Please design one cross bar that serves four places in a harvesting cart's frame. It spans two side rails whose outer faces are 480 mm apart, and its seats above and below are 40 mm apart.

Measured from the bar's middle, its neighbours are:
- at two of the places, a plate on each end, 3 or 5 mm thick, with a 9 mm hole on the bar's axis
- under one bar, a column's foot plate with 6.6 mm holes at ±25
- on top of another, a console tray with 6.6 mm holes at 0 and ±120
- on the two bars that fence in the crate, brackets with 6.6 mm holes at ±220 on one side face, or at ±180 underneath

The worst load is the column and its carriage, 160 N at mid-span. The air is humid. We need 120 a year.

Four places with different hole patterns suggest a bar that needs no cross holes. I take slotted 40 x 40 profile in 6063. Its 8 mm slots accept sliding M6 nuts on all four faces, so every 6.6 mm hole finds a thread, and one length serves everywhere.

The bar is sawn to 480 mm, flush with the rails, and left bare, as 6063 stands the damp. The end plates need a thread on the axis. The profile's core is 6.8 mm, the tapping size for M8, so both ends are tapped 20 mm deep without drilling. An M8 x 20 screw reaches in 17 mm through the thin plate and 15 mm through the thick one.

At mid-span 160 N gives 160 x 480 / 4 = 19 N m. Counting only the outer skin, about 2,300 mm³ of section modulus, that is 8 MPa.

CAD program (FreeCAD, mm):

```python
"""Deck bar. z runs along it from one end, so the middle that the brief measures from is at z = 240."""

import FreeCAD as App
import Part
from FreeCAD import Vector

Z = Vector(0, 0, 1)
cell, cavity, shoulder, floor, core, corner = 40, 10, 11.3, 6, 6.8, 6.8
SLOT, SLOT_LIP, PROFILE_WALL = 8.2, 2.5, 1.6
BAR = cell
RAIL_Y = 220
FRAME_Y = RAIL_Y + BAR / 2
DECK_BAR = 2 * FRAME_Y


def rounded_bar(side, radius, x=0, y=0):
    """A square bar of the full length, centred on x, y, with rounded long edges."""
    bar = Part.makeBox(side, side, DECK_BAR, Vector(x - side / 2, y - side / 2, 0))
    return bar.makeFillet(radius, [e for e in bar.Edges if e.Length > DECK_BAR - 1])


def sink(shape, at, along, size, depth):
    """Cuts a tapped hole as a plain cylinder of the thread's major diameter."""
    return shape.cut(Part.makeCylinder(size / 2, depth, at, along))


edge, under = cell / 2, cell / 2 - SLOT_LIP
root = cavity - shoulder + floor
side = [(floor, root), (shoulder, cavity), (under, cavity), (under, SLOT / 2), (edge + 1, SLOT / 2)]
corners = [Vector(u, v, 0) for u, v in side + [(u, -v) for u, v in reversed(side)]]
slot = Part.Face(Part.makePolygon(corners + corners[:1])).extrude(Z * DECK_BAR)

profile = rounded_bar(cell, 2)
for angle in (0, 90, 180, 270):
    profile = profile.cut(slot.rotated(Vector(0, 0, 0), Z, angle))

middle = (cell - 2 * PROFILE_WALL - corner) / 2
for x in (-middle, middle):
    for y in (-middle, middle):
        profile = profile.cut(rounded_bar(corner, 0.5, x, y))

profile = profile.cut(Part.makeCylinder(core / 2, DECK_BAR))
profile = sink(profile, Vector(0, 0, 0), Z, 8, 20)
profile = sink(profile, Vector(0, 0, DECK_BAR), -Z, 8, 20)

result = profile
Part.show(result)
```
